Compressed air drives this piece to and fro in a cylinder, and it also forms the stop at both ends. Depths run rearward from its front face.

- Bore: 16.015 mm, hard anodised and greased.
- Rod: its 7.98 mm shoulder rests on the front face. Its 5.025 mm tail is pressed through and spread at 6.0 mm into a flush head, 7.5 mm wide with a 90° cone.
- Seal: double acting, 16 x 11 x 2.
- Front stop: a flat collar face, 14.2 mm across, with a hidden 12 mm groove 1.1 mm beneath it.
- Rear stop: the bore's floor, with an 8 mm recess in its middle. With the piston there, a 1.2 mm air hole in the bore's wall is centred at 5.2 mm; the seal must stay ahead of it.
- Air must get between the piston and either stop, from 0.07 MPa.
- Loads: 201 N; blows of 0.038 J; 21 N sideways near the rear.
- 10,000 a year.

6061-T6 keeps the moving mass low. Outside, groove and hole are turned in one chucking, so the seal runs true to the rod; then the piece is faced and chromated.

Each end has a boss that takes the blow and keeps a ring-shaped gap open for air. The front boss is 13 mm wide, so it reaches solid metal outside the collar's hidden groove, and 0.4 mm high. The rear boss is 11 mm wide, bears on the floor round the recess, and is 0.8 mm high, so the air hole opens partly into its gap.

The seal groove is 2.4 mm wide with an 11 mm root. It ends at 3.8 mm, ahead of the air hole. The front land is 1 mm long and the rear one 1.4 mm, because the rear one takes the side load.

The hole has a 90° countersink for the rod's head and a 0.3 mm chamfer at the front, where the tail enters.

The part in CadQuery (millimetres):

```python
"""Piston."""

import cadquery as cq

BORE_D = 16
EDGE_BREAK = 0.2
MOUTH_CHAMFER = 0.3
PISTON_D = 15.9
PISTON_L = 6
FRONT_BOSS_D = 13  # strikes the collar on its solid wall, outside the rod seal's groove
FRONT_BOSS_L = 0.4
REAR_BOSS_D = 11
REAR_BOSS_L = 0.8
FRONT_LAND_L = 1  # the rear land, which guides the extended rod, is the longer
PISTON_GROOVE_D = 11
PISTON_GROOVE_W = 2.4
TAIL_HOLE_D = 5
HEAD_D = 7.5  # staked into a 90 degree countersink
PISTON_GROOVE_MID = FRONT_BOSS_L + FRONT_LAND_L + PISTON_GROOVE_W / 2


piston = (
    cq.Workplane("XY")
    .circle(FRONT_BOSS_D / 2)
    .extrude(-FRONT_BOSS_L)
    .faces("<Z")
    .workplane()
    .circle(PISTON_D / 2)
    .extrude(PISTON_L - FRONT_BOSS_L - REAR_BOSS_L)
    .faces("<Z")
    .workplane()
    .circle(REAR_BOSS_D / 2)
    .extrude(REAR_BOSS_L)
    .faces("<Z")
    .workplane()
    .cskHole(TAIL_HOLE_D, HEAD_D, 90)
)
piston = piston.edges(cq.selectors.RadiusNthSelector(-1)).chamfer(EDGE_BREAK)
piston = piston.faces(">Z").edges(cq.selectors.RadiusNthSelector(0)).chamfer(MOUTH_CHAMFER)

# Seal groove
groove = (
    cq.Workplane("XY", origin=(0, 0, -PISTON_GROOVE_MID))
    .circle(BORE_D / 2)
    .circle(PISTON_GROOVE_D / 2)
    .extrude(PISTON_GROOVE_W / 2, both=True)
)

result = piston.cut(groove)
```
